- Lower radial bearing of an actuator's steel shaft, which swings through 90 degrees in half a second.
- Shaft journal: Ø24.95, nickel plated.
- Seat in the aluminium body: Ø30, open from below, with a shoulder 9.5 mm above the valve face. The shoulder steps in by 0.5 mm, but its inner 0.3 mm is chamfered; inside it lies an O-ring, which the bush must keep in place.
- A loose washer below needs the space up to 3.9 mm above the valve face.
- The shaft is driven by a pure couple, so side load comes only from a misaligned valve.
- Must be replaceable by hand, and must not seize between -20 and 80 °C.
- 10,000 a year.

Cold decides the bore. From 20 to -20 °C an acetal ring of this size closes by 25 x 0.00011 x 40 = 0.11 mm, and the steel journal hardly shrinks. The bore is therefore 25.1, which gives 0.15 mm of play at room temperature and still about 0.05 in the cold.

Outside it is 29.95, a slip fit in the seat that needs no press. It fills the height from 3.9 to 9.5 mm, so it is 5.6 long. Its upper end meets the shoulder and closes the O-ring's gland. Chamfers of 0.15 mm ease it in. They can't be much larger, or the end would miss the shoulder's flat, which is only 0.2 mm wide.

With so little side load plain acetal is enough. The ring is turned from rod, because its two fits are closer than I would trust to a moulding.

CAD program (CadQuery, mm):

```python
"""Bottom bush."""

import cadquery as cq

MOUTH = 0.3  # chamfer inside the seat's shoulder; the bush's own edges get half of it
BOTTOM_BEARING = (25, 3.9, 9.5)
BUSH_WALL = 2.5
BUSH_SLIP = 0.05
ACETAL_PLAY = 0.1  # more in acetal bores, which close in the cold


def ring(bore, outside, length, edge):
    """A plain ring standing on z = 0, with chamfered edges."""
    return (
        cq.Workplane("XY")
        .circle(outside / 2)
        .circle(bore / 2)
        .extrude(length)
        .edges("%CIRCLE")
        .chamfer(edge)
    )


def bush(d, bottom, top):
    """A slip fit, shut in between its seat's shoulder and a washer."""
    return ring(d + ACETAL_PLAY, d + 2 * BUSH_WALL - BUSH_SLIP, top - bottom, MOUTH / 2)


result = bush(*BOTTOM_BEARING)
```
